- Job: holds motor, rotor bearing and brake in line behind a hollow strain wave gear in a robot joint. 360 a year.
- Datum: underside of the gear's flange; depths run away from the output.
- Gear: flange Ø95 with twelve M3 screws on Ø84; body Ø74, reaching to 25.5 mm.
- Joint housing: bore Ø78 with a flat face round it, 4 mm below the datum. The gear's screws end in that face.
- Stator: Ø70, core from 35 to 45 mm deep; windings Ø66, 5 mm longer at each end.
- Rotor bearing: 40 × 50 × 6, from 52 to 58 mm; it must float axially.
- Brake: Ø63, seated at 61 mm, with a Ø47 spigot 1.5 mm long and three M3 screws on Ø56. It holds 1.3 N m.
- Motor leads, 4 mm thick together, pass beside the brake.

Everything here depends on bores that share one axis. They step down from the gear's end: 74 for the gear's body, 70 for the stator, 50 for the bearing, 47 for the brake. One chucking on the lathe reaches all of them, so I turn the sleeve from 6061 bar.

A rim of Ø92, 4 mm thick, fills the space between gear flange and housing. The gear's twelve screws pass through it and clamp it, so the sleeve needs no screws of its own.

The stator's bore is 0.05 mm over size for adhesive, and the core stands on a step at 45 mm. Below that step the bore is Ø67.6, clear of the windings. The wall round the stator is 2.5 mm, and the outside drops to Ø75 there, so that only the upper part fits the housing closely.

The bearing seat is 0.4 mm longer than the bearing, which lets it float. The 9 mm floor takes the brake's three M3 threads and a 4.5 mm hole for the leads.

The model, in FreeCAD:

```python
"""Motor sleeve."""

import math

import FreeCAD as App
import Part
from FreeCAD import Vector

PLAY = 0.04
BOND = 0.05
LEAD = 0.5
FLOAT = 0.4
CLEAR = {2: 2.4, 2.5: 2.9, 3: 3.4, 4: 4.5, 5: 5.5}
POINT = math.tan(math.radians(31))  # a drill's point over its radius

motor_od, motor_rim = 70, 2
bearing_od, bearing_width = 50, 6  # B6708

pcd, screws = 84, 12
body, depth = 74, 25.5
seat, rim, sleeve, barrel = 4, 92, 78, 75
stack_z, wall_z, floor = -45, -52, -61
leads = 4
pilot = 47
pack, pack_pcd, pack_m = 63, 56, 3


def circle_of(pcd, count, start=0, z=0):
    angles = [math.radians(start + 360 * k / count) for k in range(count)]
    return [Vector(pcd / 2 * math.cos(a), pcd / 2 * math.sin(a), z) for a in angles]


def broken(profile):
    """A turned outline (r, z); a third number chamfers that corner."""
    out = []
    for before, corner, after in zip(profile[-1:] + profile[:-1], profile, profile[1:] + profile[:1]):
        for other in (before, after) if len(corner) > 2 else ():
            share = corner[2] / math.dist(corner[:2], other[:2])
            out.append(tuple(c + (o - c) * share for c, o in zip(corner[:2], other[:2])))
        out += [corner] if len(corner) == 2 else []
    return out


def turned(profile, axis_x=0):
    """Revolves an outline (x, z) about the vertical axis at axis_x."""
    points = [Vector(x, 0, z) for x, z in broken(profile)]
    face = Part.Face(Part.makePolygon(points + points[:1]))
    return face.revolve(Vector(axis_x, 0, 0), Vector(0, 0, 1), 360)


ROTOR_BEARING_Z = wall_z - bearing_width

bore, outer, step = (body + PLAY) / 2, (sleeve - PLAY) / 2, -depth - 1
stator, shoulder = (motor_od + BOND) / 2, motor_od / 2 - motor_rim + 0.8

blank = turned([
    (bore, 0, LEAD),
    (rim / 2, 0, 0.3),
    (rim / 2, -seat, 0.3),
    (outer, -seat),
    (outer, step - 2, 1),
    (barrel / 2, step - 2),
    (barrel / 2, floor, 1),
    (pilot / 2, floor, 0.3),
    (pilot / 2, ROTOR_BEARING_Z - FLOAT),
    (bearing_od / 2, ROTOR_BEARING_Z - FLOAT),
    (bearing_od / 2, wall_z, LEAD),
    (shoulder, wall_z),
    (shoulder, stack_z),
    (stator, stack_z),
    (stator, step, LEAD),
    (bore, step),
])

flange_holes = [Part.makeCylinder(CLEAR[3] / 2, seat + 2, p) for p in circle_of(pcd, screws, 0, -seat - 1)]
pack_holes = [Part.makeCylinder(pack_m / 2, wall_z - floor + 2, p) for p in circle_of(pack_pcd, 3, 60, floor - 1)]

# motor leads: a blind hole with a drill point, its seam towards the open middle
leads_r = (pack + leads) / 2 + 0.1
r = (leads + 0.5) / 2
leads_top = wall_z + 3
leads_hole = turned([
    (leads_r, floor - 1),
    (leads_r - r, floor - 1),
    (leads_r - r, leads_top),
    (leads_r, leads_top + r * POINT),
], leads_r)

result = blank.cut(flange_holes + pack_holes + [leads_hole])
Part.show(result)
```
